Design the body of a small two-wheeled balancing robot, 20 a year, for indoor use. All positions are from the axle's midpoint, 30 mm above the floor. A phone of 68.7 x 133.9 x 9.1 mm stands upright, lower edge 45.5 mm up, and slides down onto a USB plug with a 10 x 6 mm grip; its 61.4 mm wide screen starts 16.5 mm above that edge. Each wheel's face is 47 mm out and takes two M3 screws, 12 mm above and below the axle, through 5.5 mm pilots that project 1 mm; its 12.3 x 5 mm ribbon plug passes between them. A bumper arm bolts to each side with one M3 screw, 82 mm up and 45 mm out. A 70 x 35 x 22 mm battery enters from the rear, its middle 1.5 mm above the axle, 5.5 mm in front of it and 6 mm to the left as seen from the front, and a 74 x 58 mm board sits behind the phone, its middle 64 mm up, on 2.2 mm tapping screws 67 x 51 mm apart. Three more parts are held by such screws: a clip over the battery's front by two, 25 mm up, 13 mm in front and 6 mm to each side; a keeper under the USB plug by two, 31.5 mm up and 9 mm to each side; and a back cover by four, two of them 28.25 mm up and 40.25 mm to each side, two 14.2 mm down and 32 mm to each side. Two foam pads of 10 x 26 mm go behind the phone. A 10 mm thick charging pad passes underneath at backward leans up to 72 degrees. Somebody may lean on the top with 50 N.

One ABS print joins the battery bay and the phone's cradle, so no joint sits where a lean on the top bends the body. It prints upright, which gives the slot clean walls, and the supports come out through the open bay.

The slot is 69.5 x 9.8 mm, easy for the phone. Two ribs low in it cut the play to 0.15 mm on each side, because there the phone must meet its plug. The window is 62 mm wide and its lower lip stops 3.5 mm short of the screen.

Each wheel post is 8 mm across with a brass insert sunk 0.8 mm, so the wheel's pilot enters the post and bears on brass. The cheeks are 2 mm thick. A wheel load of 28 N acts 13.5 mm outside them, so a rib stands beside the posts. The cheeks' lower rear is rounded to 18.5 mm about the axle, which leaves 1.5 mm over the pad. Flared ribs on the floor steer the battery in.

The model, in CadQuery:

```python
"""Chassis. The origin is on the floor, 30 below the axle's midpoint; z runs up and the front is toward -y."""

import math
import cadquery as cq

PHONE_W = 68.7
PHONE_T = 9.1
PHONE_Z = 75.5  # lower edge above the floor
PHONE_ARCH = 260
MICRO_W = 6.9
MICRO_T = 1.8
MICRO_OUT = 1.2
WALL = 2
AXLE_Z = 30
BASE_W, BASE_FRONT, BASE_TOP = 91, -21, 63.5
BASE_BACK = 22
CHEEK_Z, NOSE_Z, NOSE_L, FLOOR_Z, APRON_Z = 13.5, 17, 7, 18.5, 44.5
NOTCH_W, NOTCH_H = 24, 9
BAY_W, BAY_Z = BASE_W - 2 * WALL, FLOOR_Z + WALL
POST_PITCH, POST_D, POST_GAP = 24, 8, 1.5
POST_CLEAR, POST_BOSS = 0.2, 2  # short of the wheel's face, and inside the cheek
CHEEK_RIB_W, CHEEK_RIB_Y = 4, -5.5
FLOOR_RIB_Y, FLOOR_RIB_W, FLOOR_RIB_H = -5, 5, 2.5  # under the battery
RAMP_L, RAMP_W, GUIDE_H = 10, 3.2, 2.8  # the battery's guides
PORT_W, PORT_L = 6.5, 14  # way for the wheel's ribbon socket
WAY_X, WAY_L = 16, 20  # ways for the cables from the bay to the hood
EAR_X = 32
EAR_Y = 4
EAR_Z = 15.8
LUG, LUG_L = 6.5, 8  # corner lugs for the back cover
LUG_AT = [(x * (BAY_W - LUG) / 2, BASE_TOP - WALL - LUG / 2) for x in (-1, 1)]
CRADLE_W, CRADLE_T, RAIL_TOP, BACK_TOP = 78, 15, 123.5, 154
WINDOW_W, WINDOW_Z, ROOT_R = 62, 88.5, 2
SLOT_W, SLOT_T, SLOT_LEAD, BACK_T, POCKET_X, POCKET_W = 69.5, 9.8, 0.8, 3, 23, 21
SLOT_BACK = CRADLE_T / 2 - BACK_T
PHONE_Y = SLOT_BACK - SLOT_T
DOCK_Y = PHONE_Y + PHONE_T / 2
DOCK_PLAY, SLOT_RIB_W, SLOT_RIB_TOP = 0.15, 3, 104
KEEPER_SCREWS = 18
DRIVER_HOLE = 5
KEEPER_AT = [(x * KEEPER_SCREWS / 2, 0) for x in (-1, 1)]
TAB_X, TAB_Z = 45, 103.5
VENT_W, VENT_H, VENT_Z = 28, 62, 114
PAD_W = 10
PAD_H = 26
PAD_CORNER = 2
PAD_SUNK = 0.7
PAD_X = 22
PAD_Z = 105
ARM_SCREW_Z = 112
BOUNCE = 72
HUB_X = BASE_W / 2 + POST_GAP
PILLAR_NOSE = 1
INNER_PILOT = 5.5
PACK_L = 70
PACK_X = -41
PACK_FRONT = -23
PACK_DEPTH = 35
PACK_BACK = PACK_FRONT + PACK_DEPTH
CLIP_BACK = -8
CLIP_TOP, CLIP_SEAT, CLIP_SCREWS, CLIP_SCREW_Y = 55, 3, 12, -13
CLIP_AT = [(x * CLIP_SCREWS / 2, CLIP_SCREW_Y) for x in (-1, 1)]
CHARGER_H, CHARGER_CLEAR = 10, 1.5  # a flat Qi pad, 8 to 10 thick and up to 70 across, and the least room over it
SILL_R = AXLE_Z - CHARGER_H - CHARGER_CLEAR
BOARD_W = 74
BOARD_H = 58
BOARD_Z = 94
BOARD_EDGE = 3.5
STANDOFF = 2.5
STANDOFF_D = 6
BOARD_Y = CRADLE_T / 2 + STANDOFF
BOARD_HOLES = [(x * (BOARD_W / 2 - BOARD_EDGE), y * (BOARD_H / 2 - BOARD_EDGE)) for x in (-1, 1) for y in (-1, 1)]
PLUG_W = 10
PLUG_T = 6
PLUG_L = 14
LEAD_IN, FIT = 0.3, 0.2  # chamfer of pins, seats and bores; play of a printed fit
TAP_L = 9.5
TAP_PILOT = 1.7
M3_CLEAR = 3.4
INSERT_D = 4
INSERT_L = 4
PILLARS = [(0, POST_PITCH / 2), (0, -POST_PITCH / 2)]


def upright(y):
    """A workplane at y with x and z as its axes; its normal points to the front."""
    return cq.Workplane("XZ", origin=(0, y, 0))


def block(width, front, back, low, top):
    """A box centred on x, between two values of y and two of z."""
    return cq.Workplane(origin=(0, front, low)).box(width, back - front, top - low, centered=(True, False, False))


def rounded(width, height, radius, at=((0, 0),)):
    """A sketch of rectangles with rounded corners."""
    return cq.Sketch().push(at).rect(width, height).reset().vertices().fillet(radius)


def clear_of_charger():
    """All that passes over the charger at any tilt: a sill round the axle, and the slope of the robot's back."""
    tilt = math.radians(BOUNCE)
    middle = (SILL_R * math.sin(tilt / 2), AXLE_Z - SILL_R * math.cos(tilt / 2))
    end = (SILL_R * math.sin(tilt), AXLE_Z - SILL_R * math.cos(tilt))
    top = (end[0] + BACK_TOP * math.cos(tilt), end[1] + BACK_TOP * math.sin(tilt))
    return (
        cq.Workplane("YZ")
        .moveTo(2 * BASE_FRONT, AXLE_Z - SILL_R)
        .lineTo(0, AXLE_Z - SILL_R)
        .threePointArc(middle, end)
        .lineTo(*top)
        .lineTo(2 * BASE_FRONT, top[1])
        .close()
        .extrude(BASE_W / 2, both=True)
    )


# Base: cheeks, floor and top round the battery bay
chassis = (
    block(BASE_W, BASE_FRONT, BASE_BACK, CHEEK_Z, BASE_TOP)
    .cut(block(BAY_W, BASE_FRONT, BASE_BACK, CHEEK_Z, FLOOR_Z))
    .cut(block(BAY_W, BASE_FRONT, BASE_BACK, BAY_Z, BASE_TOP - WALL))
)
nose = (
    cq.Workplane("YZ")
    .polyline([(BASE_FRONT, CHEEK_Z), (BASE_FRONT + NOSE_L, CHEEK_Z), (BASE_FRONT, NOSE_Z)])
    .close()
    .extrude(BASE_W / 2, both=True)
)
chassis = chassis.cut(nose)

# The cheeks are rounded at the rear to clear the charger, and the floor ends inside the back cover's sill
chassis = chassis.intersect(clear_of_charger())
sill = cq.Workplane("YZ").moveTo(0, AXLE_Z).circle(SILL_R - WALL - FIT).extrude(BASE_W / 2, both=True)
floor_end = (
    block(BAY_W, 0, BASE_BACK, FLOOR_Z, BAY_Z)
    .cut(sill)
    .union(block(BAY_W, PACK_BACK + FIT, PACK_BACK + FIT + WALL, FLOOR_Z, BAY_Z))
)
chassis = chassis.cut(floor_end)

# Apron, notched for the battery's clip
apron = block(BAY_W, BASE_FRONT, BASE_FRONT + WALL, APRON_Z, BASE_TOP).cut(
    block(NOTCH_W, BASE_FRONT, BASE_FRONT + WALL, APRON_Z, APRON_Z + NOTCH_H)
)
chassis = chassis.union(apron)

# Cradle, with a tab on each side for a bumper
cradle = block(CRADLE_W, -CRADLE_T / 2, CRADLE_T / 2, BASE_TOP, RAIL_TOP).union(
    block(2 * TAB_X, -CRADLE_T / 2, CRADLE_T / 2, TAB_Z, RAIL_TOP)
)
chassis = (
    chassis.union(cradle)
    .edges(cq.selectors.NearestToPointSelector((0, -CRADLE_T / 2, BASE_TOP)))
    .fillet(ROOT_R)
    .union(block(CRADLE_W, SLOT_BACK, CRADLE_T / 2, RAIL_TOP, BACK_TOP))
)

# Phone slot: its floor follows the phone's arched edge
slot = (
    upright(SLOT_BACK)
    .moveTo(0, PHONE_Z + PHONE_ARCH)
    .circle(PHONE_ARCH)
    .extrude(SLOT_T)
    .intersect(block(SLOT_W, PHONE_Y, SLOT_BACK, 0, BACK_TOP))
)
chassis = (
    chassis.cut(slot)
    .edges("|Y")
    .filter(lambda e: abs(e.Center().z - RAIL_TOP) < 0.01 and abs(abs(e.Center().x) - SLOT_W / 2) < 0.01)
    .chamfer(SLOT_LEAD)
    .cut(block(WINDOW_W, PHONE_Y - CRADLE_T, PHONE_Y, WINDOW_Z, RAIL_TOP))
)

# Two ribs low in the slot centre the phone over its plug
slot_ribs = (
    upright(DOCK_Y)
    .polyline(
        [
            (SLOT_W / 2, PHONE_Z),
            (SLOT_W / 2, SLOT_RIB_TOP + WALL),
            (PHONE_W / 2 + DOCK_PLAY, SLOT_RIB_TOP),
            (PHONE_W / 2 + DOCK_PLAY, PHONE_Z),
        ]
    )
    .close()
    .extrude(SLOT_RIB_W / 2, both=True)
    .mirror("YZ", union=True)
)
chassis = chassis.union(slot_ribs)

# A window in the back plate lets the phone's heat out
vent = upright(SLOT_BACK).placeSketch(rounded(VENT_W, VENT_H, 2 * WALL, [(0, VENT_Z)])).extrude(-BACK_T)
chassis = chassis.cut(vent)

# Seats of the foam pads
pads = (
    upright(SLOT_BACK)
    .placeSketch(rounded(PAD_W + 2 * FIT, PAD_H + 2 * FIT, PAD_CORNER, [(-PAD_X, PAD_Z), (PAD_X, PAD_Z)]))
    .extrude(-PAD_SUNK)
)
chassis = chassis.cut(pads)

# The cradle's foot is hollowed from the bay
pockets = (
    cq.Workplane(origin=(0, 0, BASE_TOP - WALL))
    .placeSketch(rounded(POCKET_W, SLOT_T, WALL, [(x * POCKET_X, PHONE_Y + SLOT_T / 2) for x in (-1, 1)]))
    .extrude(PHONE_Z - BASE_TOP)
)
chassis = chassis.cut(pockets)

# The phone docks on a plug that sits in a pocket under a lip; a driver reaches its keeper through the floor
dock = (0, DOCK_Y, BASE_TOP - WALL)
plug = (
    cq.Workplane(origin=dock)
    .placeSketch(rounded(PLUG_W + 2 * DOCK_PLAY, PLUG_T + 2 * DOCK_PLAY, 2))
    .extrude(PLUG_L - MICRO_OUT + DOCK_PLAY)
)
chassis = (
    chassis.cut(plug)
    .edges(
        cq.selectors.BoxSelector(
            (-PLUG_W, DOCK_Y - PLUG_T / 2 - 1, BASE_TOP - WALL - 0.1),
            (PLUG_W, DOCK_Y + PLUG_T / 2 + 1, BASE_TOP - WALL + 0.1),
        )
    )
    .chamfer(LEAD_IN)
    .cut(cq.Workplane(origin=dock).rect(MICRO_W + 4 * FIT, MICRO_T + 4 * FIT).extrude(PLUG_L + 1))
    .cut(cq.Workplane(origin=dock).pushPoints(KEEPER_AT).circle(TAP_PILOT / 2).extrude(TAP_L - WALL))
    .copyWorkplane(cq.Workplane(origin=(0, DOCK_Y, BAY_Z)))
    .pushPoints(KEEPER_AT)
    .hole(DRIVER_HOLE, WALL)
)

# A block behind the notch seats the battery's clip; a driver reaches its screws through the floor
clip_taps = (
    cq.Workplane(origin=(0, 0, CLIP_TOP))
    .pushPoints(CLIP_AT)
    .circle(TAP_PILOT / 2)
    .extrude(TAP_L - CLIP_SEAT + 0.6)
)
chassis = (
    chassis.union(block(NOTCH_W, BASE_FRONT, CLIP_BACK, CLIP_TOP, BASE_TOP))
    .cut(clip_taps)
    .copyWorkplane(cq.Workplane(origin=(0, 0, BAY_Z)))
    .pushPoints(CLIP_AT)
    .hole(DRIVER_HOLE, WALL)
)

# Ways for the two ribbons, the USB cable and the phone's feed
ways = (
    cq.Workplane(origin=(0, 0, BASE_TOP - WALL))
    .placeSketch(rounded(WAY_L, 2 * PORT_W, WALL, [(-WAY_X, BASE_BACK), (WAY_X, BASE_BACK)]))
    .extrude(WALL)
)
chassis = chassis.cut(ways)

# Lugs for the back cover and standoffs for the breakout board
lugs = (
    upright(BASE_BACK)
    .pushPoints(LUG_AT)
    .rect(LUG, LUG)
    .pushPoints(LUG_AT)
    .circle(TAP_PILOT / 2)
    .extrude(LUG_L)
)
ears = (
    upright(EAR_Y)
    .pushPoints([(x * EAR_X, (CHEEK_Z + FLOOR_Z) / 2) for x in (-1, 1)])
    .rect(LUG, FLOOR_Z - CHEEK_Z)
    .pushPoints([(x * EAR_X, EAR_Z) for x in (-1, 1)])
    .circle(TAP_PILOT / 2)
    .extrude(LUG_L)
)
board_at = [(x, BOARD_Z + y) for x, y in BOARD_HOLES]
standoffs = upright(BOARD_Y).pushPoints(board_at).circle(STANDOFF_D / 2).extrude(STANDOFF)
board_taps = upright(BOARD_Y).pushPoints(board_at).circle(TAP_PILOT / 2).extrude(STANDOFF + BACK_T)
chassis = chassis.union(lugs).union(ears).union(standoffs).cut(board_taps)

# A rib stiffens each cheek beside the wheel's posts
cheek_ribs = (
    cq.Workplane(origin=(BAY_W / 2, CHEEK_RIB_Y - CHEEK_RIB_W / 2, BAY_Z))
    .polyline([(0, -RAMP_L), (0, CHEEK_RIB_W), (-POST_BOSS, CHEEK_RIB_W), (-POST_BOSS, 0)])
    .close()
    .extrude(BASE_TOP - WALL - BAY_Z)
    .mirror("YZ", union=True)
)
chassis = chassis.union(cheek_ribs)

# A rib under the floor takes the battery's push when it wedges under the clip
chassis = chassis.union(block(BAY_W, FLOOR_RIB_Y - FLOOR_RIB_W, FLOOR_RIB_Y, FLOOR_Z - FLOOR_RIB_H, FLOOR_Z))

# Two flared ribs on the floor steer the battery in from the rear
mouth = PACK_BACK - RAMP_L
right_guide = (
    cq.Workplane(origin=(PACK_X + PACK_L + FIT, mouth, BAY_Z))
    .polyline([(0, -WALL), (WALL, -WALL), (WALL, 0), (RAMP_W + WALL, RAMP_L), (RAMP_W, RAMP_L), (0, 0)])
    .close()
    .extrude(GUIDE_H)
)
left_guide = (
    cq.Workplane(origin=(0, 0, BAY_Z))
    .polyline(
        [
            (-BAY_W / 2, CHEEK_RIB_Y),
            (PACK_X - FIT, CHEEK_RIB_Y),
            (PACK_X - FIT, mouth),
            (-BAY_W / 2, PACK_BACK),
        ]
    )
    .close()
    .extrude(GUIDE_H)
)
chassis = chassis.union(right_guide).union(left_guide)

for side in (-1, 1):
    # Two posts carry each wheel: a pillar of its motor mount enters each and bears on the insert, which ends 0.5 inside the boss. Its socket passes between them
    face = cq.Plane(origin=(side * (HUB_X - POST_CLEAR), 0, AXLE_Z), xDir=(0, side, 0), normal=(side, 0, 0))
    reach = POST_GAP - POST_CLEAR + WALL + POST_BOSS
    posts = cq.Workplane(face).pushPoints(PILLARS).circle(POST_D / 2).extrude(-reach)
    port = cq.Workplane(face).placeSketch(rounded(PORT_W, PORT_L, 1)).extrude(-reach)
    arm = cq.Plane(origin=(side * TAB_X, 0, ARM_SCREW_Z), xDir=(0, side, 0), normal=(side, 0, 0))
    chassis = (
        chassis.union(posts)
        .copyWorkplane(cq.Workplane(face))
        .pushPoints(PILLARS)
        .cboreHole(INSERT_D, INNER_PILOT + FIT, PILLAR_NOSE - POST_CLEAR, reach)
        .copyWorkplane(cq.Workplane(face))
        .pushPoints(PILLARS)
        .hole(M3_CLEAR, reach + 1)
        .cut(port)
        .copyWorkplane(cq.Workplane(arm))
        .pushPoints([(0, 0)])
        .hole(INSERT_D, INSERT_L + 2)
    )

result = chassis
```
